A servo motor for a picking robot needs its shaft. z = 0 is the gearbox's back face, and z rises toward the encoder.

- Pinion: bore 10, hub 16 across, from the gearbox side up to z = 2.5; 9.5 N m peak without play.
- Two 12 x 28 x 8 bearings, at z = 4 to 12 and 40 to 48; their shoulders are 16 across.
- Magnet ring: bore 44, outside 52, z = 13 to 37, in a stator bore of 53.
- Brake hub: bore 10 with a flat 4 from the axis, z = 51 to 63; 2.5 N m.
- Encoder hub: bore 6, stopped at z = 74 and held there by an M3 screw.
- 3,000 rpm, reversing at every pick; 800 a year.

Every neighbour slides on from one end or the other, so the diameters fall away from the middle: a 43.9 drum for the magnets, 16 shoulders, 12.01 journals, then 10 and 6. A 47 rim at z = 37 to 39 stops the magnet ring while its bond cures.

C45 is turned from both ends, and the seats of pinion and bearings are ground. The pinion's nose measures 10.03. With 0.03 of interference, about 190 MPa of pressure and 11 mm of grip hold 0.12 × 190 × π × 10² × 11 / 2 = 39 N m, four times the peak, so no key weakens the nose. Torsion there is 48 MPa.

The brake carries only 2.5 N m, so a milled flat from z = 51 to 63 drives it. The tail has an M3 thread 7 deep for the encoder's screw.

The part in CadQuery (millimetres):

```python
"""Rotor shaft. The sun pinion is pressed on its nose, a flat drives the brake's hub, and a screw clamps the encoder's hub on its tail."""

import cadquery as cq

SLIP = 0.04
GLUE = 0.1
LEAD = 0.5
BEARING_BORE = 12
BEARING_W = 8
INNER_SHOULDER = 16
JOURNAL = BEARING_BORE + 0.01
FRONT_BEARING_Z = 4
REAR_BEARING_Z = 40
SHAFT_NOSE, SHAFT_DRUM, SHAFT_RIM, SHAFT_BRAKE, SHAFT_TAIL, SHAFT_FLAT = (10, -9, 2.5), (44, 13, 37), (47, 37, 39), (10, 48, 63), (6, 63, 74), 4
SUN_PRESS, TAIL_THREAD = 0.03, 7  # the pinion's seat carries 39 Nm, four times the motor's peak
BRAKE = (56, 50, 70)


def barrel(diameter, start, end):
    """A cylinder on the z axis between two heights."""
    return cq.Workplane("XY").workplane(offset=start).circle(diameter / 2).extrude(end - start)


def flat(start, end):
    """What a drive flat takes from a 10 mm shaft."""
    return cq.Workplane("XY").box(5, 10, end - start, centered=False).translate((SHAFT_FLAT, -5, start))


BRAKE_FLAT = (BRAKE[1] + 1, SHAFT_BRAKE[2])

result = (
    barrel(INNER_SHOULDER, FRONT_BEARING_Z + BEARING_W, REAR_BEARING_Z)
    .union(barrel(JOURNAL, SHAFT_NOSE[2], FRONT_BEARING_Z + BEARING_W).edges("<Z").chamfer(LEAD))
    .union(barrel(SHAFT_NOSE[0] + SUN_PRESS, *SHAFT_NOSE[1:]).edges("<Z").chamfer(LEAD))
    .union(barrel(SHAFT_DRUM[0] - GLUE, *SHAFT_DRUM[1:]).edges("<Z").chamfer(LEAD))
    .union(barrel(*SHAFT_RIM))
    .union(barrel(JOURNAL, REAR_BEARING_Z, SHAFT_BRAKE[1]).edges(">Z").chamfer(LEAD))
    .union(barrel(SHAFT_BRAKE[0] - SLIP, *SHAFT_BRAKE[1:]).edges(">Z").chamfer(LEAD))
    .union(barrel(*SHAFT_TAIL).edges(">Z").chamfer(LEAD))
    .cut(flat(*BRAKE_FLAT))
    .cut(barrel(3, SHAFT_TAIL[2] - TAIL_THREAD, SHAFT_TAIL[2]))
)
```
